We need the front strip of a folding camp table's top: 50,000 a year, each 105 g at most. Measure from its centre, x along its length.

- It is 387 mm long between two end caps whose outline is 55 x 10 mm with 1.5 mm corners. Their tongues will be fitted to your piece and need 17 mm of clear depth. Each cap has a barb 2.8 mm wide, toward the rear, centred about 8.5 mm in from the end, and a 3.2 mm rivet from below on the centreline, 6 mm in.
- Two 6 mm rods arrive from the rear at x = ±178.5, mid-thickness. They must end here, unseen from the front, and each brings up to 100 N down.
- Legs pivot at x = ±135 in 6 mm bushes, pressed in from front and rear at mid-thickness. An open leg pushes up on the underside at x = ±145.5 with up to 520 N, except in the middle 22 mm.

Pots stand on top. It gets wet.

A closed flat tube gives stiffness, a smooth top and room for the cap tongues in one section. I use 6061-T6, drawn, sawn, drilled and anodised black against the wet.

The mass limit sets the wall. At 0.7 mm the piece weighs about 92 g; at 1 mm it would weigh about 130. The thin skin can dent under a small hard foot, which I accept. The legs' push reaches out to the long edges, where the side walls back the skin; at full load it may still bed in slightly.

Rod holes of 6.2 mm go through the rear wall only. The front wall stays shut there, so it stops the rods and hides them. The 4.2 mm holes for the barbs are also in the rear wall alone.

The bush holes are 5.9 mm for a press fit and go through both walls, so one drilling pass lines them up. Two 3.3 mm holes underneath take the caps' rivets.

CAD program (CadQuery, mm):

```python
"""Front slat."""

import cadquery as cq

TOP_L = 400
SLAT_W, SLAT_H, SLAT_R = 55, 10, 1.5
WALL = 0.7
FLOOR_T = 2.2
POCKET_T = 2.3
COVER_T = 2
BARB_HOLE = 4.2
BARB_INSET = 8.5
LUG_INSET = 6
PLUG_T = FLOOR_T + POCKET_T
SLAT_L = TOP_L - 2 * (PLUG_T + COVER_T)
PIVOT_X = 135
BUSH_HOLE = 5.9
ROD_HOLE = 6.2
ROD_INSET = 15
ROD_X = SLAT_L / 2 - ROD_INSET
BLIND_HOLE = 3.3
ENDS = 1, -1  # right, left
BARB_X, BOTH = SLAT_L / 2 - BARB_INSET, (1, -1)
FRONT_HOLES = (ROD_X, ROD_HOLE, [1]), (BARB_X, BARB_HOLE, [1]), (PIVOT_X, BUSH_HOLE, BOTH)
LUG_X = SLAT_L / 2 - LUG_INSET
FRONT_UNDER = [LUG_X]
holes = FRONT_HOLES
under = FRONT_UNDER

slat = cq.Workplane("XY").box(SLAT_L, SLAT_W, SLAT_H).edges("|X").fillet(SLAT_R)
cavity = (
    cq.Workplane("XY")
    .box(SLAT_L, SLAT_W - 2 * WALL, SLAT_H - 2 * WALL)
    .edges("|X")
    .fillet(SLAT_R - WALL)
)
slat = slat.cut(cavity)

for x, diameter, walls in holes:
    for wall in walls:
        slat = slat.cut(
            cq.Workplane("XZ", origin=(0, wall * SLAT_W / 2, 0))
            .pushPoints([(end * x, 0) for end in ENDS])
            .circle(diameter / 2)
            .extrude(SLAT_H / 2, both=True)
        )

for x in under:
    slat = slat.cut(
        cq.Workplane("XY")
        .pushPoints([(end * x, 0) for end in ENDS])
        .circle(BLIND_HOLE / 2)
        .extrude(-SLAT_H)
    )

result = slat
```
